Where a milling head's hollow drive sleeve ends at the top of the housing, a cap must hold down the sleeve's bearing with 0.2 mm of play, keep oil in and chips out, and carry a screwed cover with an M56x1 neck, 6 mm long. From the sleeve's axis and the housing's top face, the bearing lies in a 100 mm bore with its top 12 mm down, and a 75 mm circlip turns on it; the sleeve has a 60 mm seal track from 3 mm below to its end 9 mm above the face, for a 60 x 85 x 10 mm lip seal; four M5 threads lie on a 112 mm circle at 45°, and a wall with a 4 mm fillet at its foot rises 62 mm to the left. A 50 mm nut is fitted through the cap later, no cutting force reaches it, and 60 are needed yearly.

The cap is a ring with steps, so it's turned from cast iron bar and needs no pattern; a flat and the screw holes are milled, and it is painted.

It seats metal to metal on the housing, which fixes the bearing's play: the spigot reaches 11.8 mm down, 0.2 mm short of the outer ring. A gasket there would make that play uncertain, so an O-ring on the spigot seals instead. Its groove has a 96 mm floor and squeezes the 2.5 mm cord to 2 mm.

The 85 mm bore clears the circlip and takes the lip seal up to a shoulder 8 mm above the face. The M56x1 thread starts at 10 mm, just over the sleeve's end, and is wide enough for the 50 mm nut.

The flange is 126 mm across and 16 mm thick. A full circle would run 1 mm into the wall, so a flat 57 mm from the axis clears wall and fillet. Counterbores sink the M5 heads.

The model, in FreeCAD:

```python
"""Sleeve cap. Seats on the housing; its spigot carries an O-ring and stops short of the upper bearing."""

import FreeCAD as App
import Part
from FreeCAD import Vector
from math import cos, radians, sin


def polar(radius, angle):
    return radius * cos(radians(angle)), radius * sin(radians(angle))


def bolt_circle(diameter, count, start=0):
    return [polar(diameter / 2, start + 360 * k / count) for k in range(count)]


CLEARANCE = {3: 3.4, 5: 5.5, 6: 6.6, 8: 9, 12: 13.5}
COUNTERBORE = {5: (10, 5.5), 6: (11, 6.5), 8: (15, 9), 12: (20, 13)}
SLEEVE_BEARING = (65, 100, 18)
CAP_SEAL = (60, 85, 10)
RUNNING = 0.05  # off the spigot's diameter, so that it slips into the housing's bore
END_PLAY = 0.2  # over the outer ring of a bearing that locates its shaft
STEP = -62
SHOULDER = 670
SLEEVE_BEARING_Z = 640
SLEEVE_SEAL_Z = (349, 668)
SLEEVE_PASSAGE = 70
SPIGOT_SEAL, SPIGOT_GROOVE, SPIGOT_SEAL_Z = (96, 2.5), 3.15, -6  # O-ring on the cap: bore, cord; its groove's width and middle
SLEEVE_CAP_D, SLEEVE_CAP_THICK, SLEEVE_CAP_SCREWS = 126, 16, bolt_circle(112, 4, 45)
DRAWBAR_CAP_THREAD = 56
DRAWBAR_CAP_NECK = 6
SLEEVE_CAP_FLAT = STEP + 5


def bore(shape, places, diameter, depth):
    return shape.cut([Part.makeCylinder(diameter / 2, depth, place - Vector(0, 0, depth)) for place in places])


def counterbore(shape, places, size, thickness):
    shape = bore(shape, places, CLEARANCE[size], thickness)
    return bore(shape, places, *COUNTERBORE[size])


spigot, seal_top = SLEEVE_BEARING_Z + SLEEVE_BEARING[2] + END_PLAY - SHOULDER, SLEEVE_SEAL_Z[1] + CAP_SEAL[2] - SHOULDER
pilot = SLEEVE_BEARING[1] - RUNNING
edge = 0.8
neck = SLEEVE_CAP_THICK - DRAWBAR_CAP_NECK
groove_bottom, groove_top = SPIGOT_SEAL_Z - SPIGOT_GROOVE / 2, SPIGOT_SEAL_Z + SPIGOT_GROOVE / 2

# Half section as (radius, z), with the broken corners drawn in
section = [
    # spigot and its O-ring groove
    (pilot / 2 - edge, spigot),
    (pilot / 2, spigot + edge),
    (pilot / 2, groove_bottom),
    (SPIGOT_SEAL[0] / 2, groove_bottom),
    (SPIGOT_SEAL[0] / 2, groove_top),
    (pilot / 2, groove_top),
    (pilot / 2, 0),
    # flange
    (SLEEVE_CAP_D / 2 - edge, 0),
    (SLEEVE_CAP_D / 2, edge),
    (SLEEVE_CAP_D / 2, SLEEVE_CAP_THICK - edge),
    (SLEEVE_CAP_D / 2 - edge, SLEEVE_CAP_THICK),
    # bore, from the top down
    (DRAWBAR_CAP_THREAD / 2 + edge, SLEEVE_CAP_THICK),
    (DRAWBAR_CAP_THREAD / 2, SLEEVE_CAP_THICK - edge),
    (DRAWBAR_CAP_THREAD / 2, neck + edge),
    (DRAWBAR_CAP_THREAD / 2 + edge, neck),
    (SLEEVE_PASSAGE / 2, neck),
    (SLEEVE_PASSAGE / 2, seal_top),
    (CAP_SEAL[1] / 2, seal_top),
    (CAP_SEAL[1] / 2, spigot + edge),
    (CAP_SEAL[1] / 2 + edge, spigot),
]
points = [Vector(r, 0, z) for r, z in section]
cap = Part.Face(Part.makePolygon(points + points[:1])).revolve(Vector(0, 0, 0), Vector(0, 0, 1), 360)

screws = [Vector(x, y, SLEEVE_CAP_THICK) for x, y in SLEEVE_CAP_SCREWS]
cap = counterbore(cap, screws, 5, SLEEVE_CAP_THICK)

# a flat clears the wall on the left and the fillet at its foot
cap = cap.cut(Part.makeBox(20, 2 * SLEEVE_CAP_D, 100, Vector(SLEEVE_CAP_FLAT - 20, -SLEEVE_CAP_D, -50)))

result = cap
Part.show(result)
```
